Needed: 1,200 a year of a lid over the belt drive on the flat side of a robot forearm. Measure from the wrist axis, along the forearm toward the elbow, and outward from the flat side.

- Outline to cover, as distance: height above / below the axis line. 0: 39/39; 22: 41/41; 50: 41/39; 80: 40/35; 115: 40/33; 150: 39/34; 180: 37/35; 197: 30/30; 209: 18/18; 213: 0. The wrist end is a 39 mm radius.
- Wrist pulley at 0: 27 mm across, 13.6 mm high.
- Motor pulley at 139.5 mm: 31 mm across, 12 mm high. The belt joins the two.
- Wrist reducer at 0, under its pulley: 70 mm across, 3 mm high at its rim, with eight M3 screw heads on a 64 mm circle that reach 6 mm.
- Motor plate at 139.5 mm: 44 mm along the forearm, 56 mm across it, with four M3 screw heads that reach 3.5 mm, 13 mm to each side of the motor's axis and 24 mm above and below it.
- An M3 thread at 65 mm and a 3 mm dowel, 4 mm proud, at 194 mm, both on the axis line.
- The wrist swings inside the fork behind this side; the lid is touched by hand.
- IP40, indoors.

The lid has to clear two pulleys of different height and hold on with one thread and one dowel. I mould it in PC-ABS with a 2 mm wall.

Most of it is 15 mm deep, which leaves 13 mm inside: 1 mm over the motor pulley. The wrist pulley is 13.6 mm high and would touch, so a disc over it rises another 3.5 mm and gives 2.9 mm of clearance. The surface is scooped down behind the disc, which keeps the rest of the lid low. Round the wrist end the bevelled edge passes the reducer's screw heads with about 0.5 mm to spare, the closest gap under the lid.

The thread lies between the belt's two runs. A tapered oval well brings the screw's head down to a 2 mm floor on the casting, so the screw clamps solid plastic and does not bend the lid. One screw alone would let the lid turn, so a hollow boss at the other end fits over the dowel. The bevelled edge and the well's taper let the part leave the mould.

CAD program (FreeCAD, mm):

```python
"""J5 belt cover. J5 is the wrist axis, here at x = -280, z = 0; x grows toward the elbow and z is up.
The forearm's flat side is at y = -45, and outward is toward -y."""

import math
from itertools import accumulate
import FreeCAD as App
import Part
from FreeCAD import Vector

FOREARM_LENGTH = 280
J5_AT = (-FOREARM_LENGTH, 0)
OUTWARD = Vector(0, -1, 0)


def seat(spot, level):
    """A place on the forearm's side."""
    return Vector(spot[0], -level, spot[1])


def inset(points, by):
    """An anticlockwise outline, moved inward."""
    moved = []
    for a, p, b in zip(points[-1:] + points[:-1], points, points[1:] + points[:1]):
        before = Vector(p[0] - a[0], p[1] - a[1], 0).normalize()
        after = Vector(b[0] - p[0], b[1] - p[1], 0).normalize()
        way = (before + after).normalize()
        moved.append((p[0] - by * way.y, p[1] + by * way.x))
    return moved


CLEAR = {3: 3.4, 4: 4.5, 5: 5.5, 6: 6.6, 8: 9}
FOREARM_RIM = 45
TIP_R = 39
FOREARM_ROWS = [(-60, 47, -47, 13, -13), (-70, 47, -47, 21, -21), (-82, 47, -46, 31, -31), (-100, 47, -44, 37, -35), (-130, 47, -41, 39, -34),
                (-165, 47, -39, 40, -33), (-200, 46, -40, 40, -35), (-230, 45, -42, 41, -39), (-258, 44, -43, 41, -41), (-280, 41, -41, 39, -39)]
BEVEL = [(0, 0), (0.06, 0.25), (0.2, 0.5), (0.43, 0.73), (0.71, 0.9), (1, 1)]
FOREARM_COVER_DEPTH, FOREARM_COVER_WALL, DISC_RISE, DISC_R = 15, 2, 3.5, 30
FOREARM_COVER_SCREW, FOREARM_COVER_PIN = (-215, 0), (-86, 0)
WELL = [(3.5, 3.4), (10, 7)]      # half axes of that screw's well at its floor and over its mouth
CREASE_R, ROOT_R, SCOOP_R = 1.5, 1, 20      # inside the forearm cover: along its crease, round the well, at the foot of the disc


def turned(profile, place):
    """A half section, drawn with its radius along z and its height along -y, revolved and put in place."""
    return Part.Face(profile).revolve(Vector(0, 0, 0), OUTWARD, 360).translated(place)


def smooth(sections):
    """A solid through closed splines; each section is a list of as many points in space."""
    first = sections[0]
    knots = [0.0, *accumulate(math.dist(a, b) for a, b in zip(first, first[1:] + first[:1]))]
    wires = []
    for s in sections:
        curve = Part.BSplineCurve()
        curve.interpolate(Points=[Vector(*p) for p in s], PeriodicFlag=True, Parameters=knots)
        wires.append(Part.Wire([curve.toShape()]))
    return Part.makeLoft(wires, True, False, False, 8)


def at_y(points, y):
    return [(x, y, z) for x, z in points]


def pillow(rim, crown, start, depth, profile):
    return smooth([at_y([(a + (c - a) * f, b + (d - b) * f) for (a, b), (c, d) in zip(rim, crown)], -(start + depth * g)) for f, g in profile])


def forearm_outline(by, nose, tail):
    """The forearm cover's rim or crown: set in by so much at top and bottom, at the nose and at the tail."""
    rows = [(x - 0.4 * tail * (k == 0), top - by, low + by) for k, (x, _, _, top, low) in enumerate(FOREARM_ROWS[3:])]
    tip = [(-FOREARM_LENGTH - (TIP_R - nose) * math.sin(a), (TIP_R - by) * math.cos(a)) for a in (math.pi * k / 6 for k in range(1, 6))]
    back = [(-83 - tail * 0.7, 30 - by), (-71 - tail, 18 - by * 0.6)]
    return [(-67 - tail, 0), *back[::-1], *[(x, top) for x, top, _ in rows], *tip, *[(x, low) for x, _, low in rows[::-1]], *[(x, -z) for x, z in back]]


def forearm_cover_scoop(flat, radius):
    """What is cut away round the disc, with a rounded foot."""
    top, foot = flat + DISC_RISE + 1, DISC_R + 18
    slope = math.atan2(top - flat, foot - (DISC_R - 5))
    end = foot + radius * math.tan(slope / 2)
    bend = [Vector(0, -(flat + radius * (1 - math.cos(a))), end - radius * math.sin(a)) for a in (slope, slope / 2, 0)]
    sides = Part.makePolygon([bend[2], Vector(0, -flat, 240), Vector(0, -top, 240), Vector(0, -top, DISC_R - 5), bend[0]])
    return turned(Part.Wire([Part.Arc(*bend).toShape(), *sides.Edges]), seat(J5_AT, 0))


def forearm_cover_body(wall=0):
    """A bevelled lid, scooped down behind a disc over the wrist pulley, with a well for its screw; with wall, the room inside."""
    flat = FOREARM_RIM + FOREARM_COVER_DEPTH - wall
    start = FOREARM_RIM - 0.3 * (wall > 0)
    body = pillow(inset(forearm_outline(0, 0, 0), wall), inset(forearm_outline(16, 17, 24), wall / 4), start, flat + DISC_RISE - start, BEVEL)
    body = body.cut(forearm_cover_scoop(flat, SCOOP_R - FOREARM_COVER_WALL + wall))
    crease = [e for e in body.Edges if isinstance(e.Curve, Part.BSplineCurve) and -0.1 < -e.CenterOfMass.y - flat < DISC_RISE - 0.1]
    body = body.makeFillet(CREASE_R + FOREARM_COVER_WALL - wall, crease)

    ovals = []
    for level, (long, high) in zip((FOREARM_RIM + FOREARM_COVER_WALL - wall, flat + 0.5), WELL):
        long += wall * (0.6 if level > flat else 0.8)
        high += wall * 0.8
        middle = seat(FOREARM_COVER_SCREW, level)
        oval = Part.Ellipse(middle + Vector(long, 0, 0), middle + Vector(0, 0, high), middle)
        ovals.append(Part.Wire([oval.toShape()]))
    body = body.cut(Part.makeLoft(ovals, True))

    if wall:
        ceiling = next(f for f in body.Faces if isinstance(f.Surface, Part.Plane) and abs(f.CenterOfMass.y + flat) < 0.01)
        root = [e for w in ceiling.Wires if not w.isSame(ceiling.OuterWire) for e in w.Edges]
        body = body.makeFillet(ROOT_R, root)
    return body


def forearm_cover_boss():
    """It fits over a dowel, so that the cover can't turn about its one screw."""
    high = FOREARM_COVER_DEPTH - FOREARM_COVER_WALL + 0.3
    section = [(1.65, 0), (2.65, 0), (2.85, high), (1.53, high)]
    profile = Part.makePolygon([Vector(0, -z, r) for r, z in section + section[:1]])
    return turned(profile, seat(FOREARM_COVER_PIN, FOREARM_RIM))


def forearm_cover_hole():
    return Part.makeCylinder(CLEAR[3] / 2, FOREARM_COVER_WALL + 1, seat(FOREARM_COVER_SCREW, FOREARM_RIM - 1), OUTWARD)


cover = forearm_cover_body()
cover = cover.cut([forearm_cover_body(FOREARM_COVER_WALL), forearm_cover_hole()])
cover = cover.fuse(forearm_cover_boss())

result = cover
Part.show(result)
```
